The wiring and sensors at the front end of a roller deck sit behind a shallow white cover. This piece is the cover's top and two sides; a flat face closes the front and is joined to it for good. Sizes are from the deck's middle (x forwards, y to the right) and the floor (z).

- Overall outline of the cover: y ±355, top at z 958, bottom at z 743.8, upper corners of radius 34.
- Steel channel inside: its web begins at x 370, its sides are at y ±353, and its top lip is at z 956.8 with M6 threads at x 390, y ±95.
- Cover face: 1.2 mm thick, outer side at x 410.
- Emergency stop at x 390, y 283, on top. It needs a 22.3 mm hole with a key notch 3.2 wide, to 12.95 from the axis (IEC 60947-5-1), and is struck by hand.
- People touch the edges. Indoors; 200 a year.

Channel and outline leave 1.2 mm above the lip, so the rim is a strip of 1.2 mm DC01. It is laser-cut flat with its holes, then rolled at two corners to 34 mm outside radius. That steel rolls easily and welds to the face; the seam is ground and the cover is coated white.

The strip is 38.8 mm deep, from x 370 to 408.8, where it meets the back of the face. Inside, it clears the channel's sides by 0.8 mm, so the cover slips on from the front.

Two 6.6 mm holes on top take the M6 screws, which pull the rim down onto the channel's lip. The stop button's hole leaves 8.9 mm of sheet on the open side and 7.7 mm towards the weld. That is the narrowest section, so a hard blow there should be tried on the first cover.

The open edges are broken 0.3 mm on the outside, and the weld edge stays square. The model leaves the open edges sharp on the inside, where fingers hold the cover as it comes off; they must be brushed to the same 0.3 mm before coating.

The model, in OpenSCAD:

```openscad
// Front cover rim. Here x points backwards, so the brief's x 370 is -370; y and z are as in the brief.

$fn = 192;

EDGE_BREAK = 0.3;  // of metal edges that a hand meets: cut where a machine can hold the piece, else brushed by hand before coating
STATION_HOLE = 22.3;
STATION_NOTCH = [3.2, 24.1 - STATION_HOLE / 2];  // IEC 60947-5-1 key notch: its width, and its reach from the axis
FRAME_Z = 745;
CHANNEL_X = 370;
COVER_X = 410;
COVER_Y = 355;
COVER_TOP = 958;
COVER_T = 1.2;
COVER_R = 34;
COVER_MID = (CHANNEL_X + COVER_X) / 2;
COVER_TOP_SCREWS = [-95, 95];
STOP_BUTTON_Y = 283;
CLEAR_M6 = 6.6;

t = COVER_T;
low = FRAME_Z - COVER_T;
eps = 0.01;

// Extrudes a YZ profile from x = from to x = to.
module along_x(from, to) {
    translate([from, 0, 0])
        rotate([90, 0, 90])
            linear_extrude(to - from)
                children();
}

// The cover's section, with its top corners round and its bottom corners cut by foot.
module cover_outline(inset, low, foot = 0) {
    w = COVER_Y - inset;
    hull() {
        for (s = [-1, 1])
            translate([s * (COVER_Y - COVER_R), COVER_TOP - COVER_R])
                circle(COVER_R - inset);
        translate([-w, low + foot])
            square([2 * w, 1]);
        translate([-w + foot, low])
            square([2 * (w - foot), 1]);
    }
}

// The rim's outside, with all edges broken but the weld seam.
module rim_body() {
    hull() {
        along_x(-COVER_X + t, -CHANNEL_X - EDGE_BREAK)
            cover_outline(0, low, EDGE_BREAK);
        along_x(-CHANNEL_X - eps, -CHANNEL_X)
            cover_outline(EDGE_BREAK, low);
    }
}

// A key, or the room for one, on top of a 22 mm barrel that lies under z = 0.
module station_key(width, reach, length) {
    translate([-width / 2, 0, -length])
        cube([width, reach, length + eps]);
}

module hole(d, depth) {
    translate([0, 0, -depth])
        cylinder(d = d, h = depth + eps);
}

difference() {
    rim_body();
    along_x(-COVER_X, -CHANNEL_X + 1)
        cover_outline(t, low - 1);
    translate([-COVER_MID, STOP_BUTTON_Y, COVER_TOP]) {
        hole(STATION_HOLE, t + eps);
        station_key(STATION_NOTCH[0], STATION_NOTCH[1], t + eps);
    }
    for (y = COVER_TOP_SCREWS)
        translate([-COVER_MID, y, COVER_TOP])
            hole(CLEAR_M6, t + eps);
}
```
